This arm carries the right drive of an indoor robot and lets its wheel follow the floor, ±5.3 degrees about a pivot. Heights are from the floor; other sizes from the wheel's axle and from the gearhead's mounting face, which looks outboard.

- Gearhead: 60 mm square, axle at 80, pilot 40, four M5 on a 52 circle. It and the motor extend inboard from the face.
- Pivot: 10 mm pin, 100 ahead of the axle, 52 high, in a block 55.2 wide over its bushes, centred 28 inboard.
- Spring: 24 across, pressing down with 42 N at height 49, centred 78 inboard and 54 behind the axle. A 10 mm guide screw runs down its middle; the screw's 16 mm head is the lower stop.
- Tyre, 42 outboard of the face: 160 N up, 115 N forward.

Keep 15 mm off the floor at mid travel. We build 200 a year.

One bent sheet can hold gearhead, pivot and spring, so nothing is welded and nothing distorts. I use 4 mm mild steel, laser-cut, bent and zinc-plated.

The section is a channel, 56 mm wide inside, with its underside 18 mm above the floor. The outer cheek rises to 112 mm round the gearhead's flange and has the 40.3 mm pilot hole and four 5.5 mm holes. The inner cheek drops to 40 mm beside the axle, because gearhead and motor pass over it with their underside at 50.

Near the spring the inner cheek turns inboard into a 32 mm wide tab, with its top at 49. The tab's slot is 16 mm long fore and aft, since the arm tilts about the guide screw, but only 12 mm wide, so the 16 mm head still catches.

At the pivot both cheeks reach 64 mm above the floor, and they are reamed in line after bending. The pin then runs true whatever the bends do.

The model, in FreeCAD:

```python
"""Right swing arm, drawn as the left one and mirrored.

As drawn, x runs outboard from the channel's middle, which lies 28 inboard of the gearhead's face; once mirrored, it runs inboard. y runs backward from the axle, z up from the floor.
GEAR_X and SPRING_X count from the robot's middle.
"""

import math
import FreeCAD as App
import Part
from FreeCAD import Vector

CLEAR = {3: 3.4, 4: 4.5, 5: 5.5, 6: 6.6, 8: 9}  # ISO 273 clearance holes


def bolt_circle(d, start=45):
    return [(d / 2 * math.cos(a), d / 2 * math.sin(a)) for a in (math.radians(start + 90 * k) for k in range(4))]


WHEEL_D = 160
GEAR_X = 182
GEAR_SIDE = 60
GEAR_PILOT = 40
GEAR_PCD = 52
SWING_W = 56
SWING_Z = 18
SWING_T = 4
SWING_LUG = 12
SWING_X = GEAR_X - SWING_W / 2
PIVOT_Y = -100
PIVOT_Z = 52
PIN_D = 10
SPRING_X, SPRING_Y, SPRING_Z, SPRING_SEAT = 104, 54, 49, 32


def holes(x, length, *groups):
    """Cylinders for round holes along x; each group is a diameter and its places in y and z."""
    return [Part.makeCylinder(d / 2, length, Vector(x, y, z), Vector(1, 0, 0)) for d, places in groups for y, z in places]


def rounded(points, radii):
    """A polygon's face with a radius for each corner; 0 keeps the corner sharp."""
    edges, ends = [], []
    for k, (p, r) in enumerate(zip(points, radii)):
        if r == 0:
            ends.append((p, p, None))
            continue
        u = (points[k - 1] - p).normalize()
        v = (points[(k + 1) % len(points)] - p).normalize()
        angle = u.getAngle(v) / 2
        setback = r / math.tan(angle)
        middle = p + (u + v).normalize() * (r / math.sin(angle) - r)
        start, end = p + u * setback, p + v * setback
        ends.append((start, end, Part.Arc(start, middle, end).toShape()))
    for k, (start, end, arc) in enumerate(ends):
        if arc:
            edges.append(arc)
        edges.append(Part.LineSegment(end, ends[(k + 1) % len(ends)][0]).toShape())
    return Part.Face(Part.Wire(edges))


def folded(points, t):
    """The section, in x and z, of a sheet of thickness t that lies to the left of the points; its bends have an inside radius of t."""
    line = [Vector(x, 0, z) for x, z in points]
    ways = [(b - a).normalize() for a, b in zip(line, line[1:])]
    lefts = [Vector(-w.z, 0, w.x) for w in ways]
    other = [p + (a + b) * (t / (1 + a.dot(b))) for p, a, b in zip(line, [lefts[0], *lefts], [*lefts, lefts[-1]])]
    turns_left = [left.dot(way) > 0 for left, way in zip(lefts, ways[1:])]
    line_radii = [0, *[2 * t if turn else t for turn in turns_left], 0]
    other_radii = [0, *[t if turn else 2 * t for turn in turns_left], 0]
    return rounded(line + other[::-1], line_radii + other_radii[::-1])


def make_left_swing_arm():
    """A channel under the gearhead, with z from the floor: its tall outer cheek carries the gearhead, and a tab on its low inner one the spring."""
    half, axle, reach, lug = SWING_W / 2 + SWING_T, WHEEL_D / 2, GEAR_SIDE / 2 + 2, PIVOT_Z + SWING_LUG
    nose, tail, seat, lip = PIVOT_Y - SWING_LUG, SPRING_Y + SPRING_SEAT / 2, SPRING_X - SWING_X, SPRING_Z - 2 * SWING_T - 1

    channel = folded([(-half, lug), (-half, SWING_Z), (half, SWING_Z), (half, WHEEL_D)], SWING_T)
    arm = channel.translated(Vector(0, -150, 0)).extrude(Vector(0, 300, 0))

    outline = [(tail, 0), (tail, SPRING_Z), (reach, axle), (reach, axle + reach), (-reach, axle + reach), (PIVOT_Y + 2 * SWING_LUG, lug), (nose, lug), (nose, 0)]
    side = rounded([Vector(-SWING_W, y, z) for y, z in outline], [6] * len(outline))
    arm = arm.common(side.extrude(Vector(2 * SWING_W, 0, 0)))

    # the inner cheek clears the gearhead
    outline = [(PIVOT_Y + SWING_LUG, lug), (-reach - 10, lip), (tail, lip), (tail, axle), (PIVOT_Y + SWING_LUG, axle)]
    clearance = Part.Face(Part.makePolygon([Vector(-SWING_W, y, z) for y, z in outline + outline[:1]]))
    arm = arm.cut(clearance.extrude(Vector(SWING_W, 0, 0)))

    tab = folded([(seat - SPRING_SEAT / 2, SPRING_Z - SWING_T), (-half, SPRING_Z - SWING_T), (-half, lip - SWING_T)], SWING_T)
    tab = tab.translated(Vector(0, SPRING_Y - SPRING_SEAT / 2, 0)).extrude(Vector(0, SPRING_SEAT, 0))
    arm = arm.fuse(tab).removeSplitter()

    arm = arm.cut(holes(-SWING_W, 2 * SWING_W, (PIN_D, [(PIVOT_Y, PIVOT_Z)])))
    bolts = [(y, axle + z) for y, z in bolt_circle(GEAR_PCD)]
    arm = arm.cut(holes(0, SWING_W, (GEAR_PILOT + 0.3, [(0, axle)]), (CLEAR[5], bolts)))

    # for the guide screw
    r, shift, z = 12 / 2, (16 - 12) / 2, SPRING_Z - SWING_T
    back, front = SPRING_Y + shift, SPRING_Y - shift
    slot = Part.Wire([
        Part.LineSegment(Vector(seat + r, front, z), Vector(seat + r, back, z)).toShape(),
        Part.Arc(Vector(seat + r, back, z), Vector(seat, back + r, z), Vector(seat - r, back, z)).toShape(),
        Part.LineSegment(Vector(seat - r, back, z), Vector(seat - r, front, z)).toShape(),
        Part.Arc(Vector(seat - r, front, z), Vector(seat, front - r, z), Vector(seat + r, front, z)).toShape(),
    ])
    return arm.cut(Part.Face(slot).extrude(Vector(0, 0, SWING_T))).removeSplitter()


piece = make_left_swing_arm()

result = piece.mirror(Vector(0, 0, 0), Vector(1, 0, 0))
Part.show(result)
```
